We are fixing a robot's steel pedestal to a concrete workshop floor, and I need the plate at the bottom of it.

The pedestal's column is a steel tube, 190 mm outside and 150 mm inside, welded upright on the plate's centre. M20 anchors hold the plate down; their number and places are yours, but each nut needs 40 mm of free radius for a socket. Everything that touches the floor must lie within a 650 mm circle.

Robot and pedestal weigh about 365 kg. When the arm accelerates, allow 5 kN m of overturning in any direction. If the base joint runs into its stop, 11 kN m of torque acts about the vertical axis. The floor is dusty and sometimes wet. We build 400 a year.

Overturning can come from any side, so a round plate with evenly spaced anchors suits it. The plate is 560 mm in diameter, inside the 650 mm limit.

Eight 22 mm holes take the M20 anchors on a 360 mm circle. That leaves 85 mm from the tube's wall to each anchor's centre, enough for a socket. The highest anchor pull is 2 × 5,000 / (8 × 0.18) = 6.9 kN before the robot's weight helps; the stop's torque adds 11,000 / (8 × 0.18) = 7.6 kN of shear.

The plate is 20 mm thick. Each pull acts 85 mm from the tube on about 75 mm of its circumference: 6,900 × 85 / (75 × 20² / 6) = 117 MPa, half of what S235 yields at.

There is a 120 mm hole in the middle. S235 welds readily, and the flat outline with its holes is laser cut in one go. Paint follows after welding.

The model, in build123d:

```python
"""Floor plate."""

import math
from build123d import *

HERE = Location()
CUT = Mode.SUBTRACT
STANDING = (Align.CENTER, Align.CENTER, Align.MIN)


def up(z):
    return Pos(0, 0, z)


def polar(r, angle):
    return r * math.cos(math.radians(angle)), r * math.sin(math.radians(angle))


def circle(d, count, start=0):
    return [polar(d / 2, start + 360 * k / count) for k in range(count)]


def prism(sketch, z0, z1, at=HERE, mode=Mode.ADD):
    extrude(sketch.moved(at * up(z0)), z1 - z0, dir=at.z_axis.direction, mode=mode)


def rod(d, z0, z1, at=HERE, mode=Mode.ADD, spots=((0, 0),)):
    with Locations(*[at * Pos(x, y, z0) for x, y in spots]):
        Cylinder(d / 2, z1 - z0, align=STANDING, mode=mode)


MIDDLE = [(0, 0)]
PLATE_T = 20
FLOOR_PLATE_D = 560
STAND_HOLE = 120
ANCHORS = circle(360, 8, 22.5)


def plate(sketch, thickness, *holes):
    """holes: (diameter, places)"""
    with BuildPart() as piece:
        prism(sketch, 0, thickness)
        for d, spots in holes:
            rod(d, 0, thickness, mode=CUT, spots=spots)
    return piece.part


def disc(d):
    with BuildSketch() as sketch:
        Circle(d / 2)
    return sketch.sketch


result = plate(disc(FLOOR_PLATE_D), PLATE_T, (22, ANCHORS), (STAND_HOLE, MIDDLE))
```
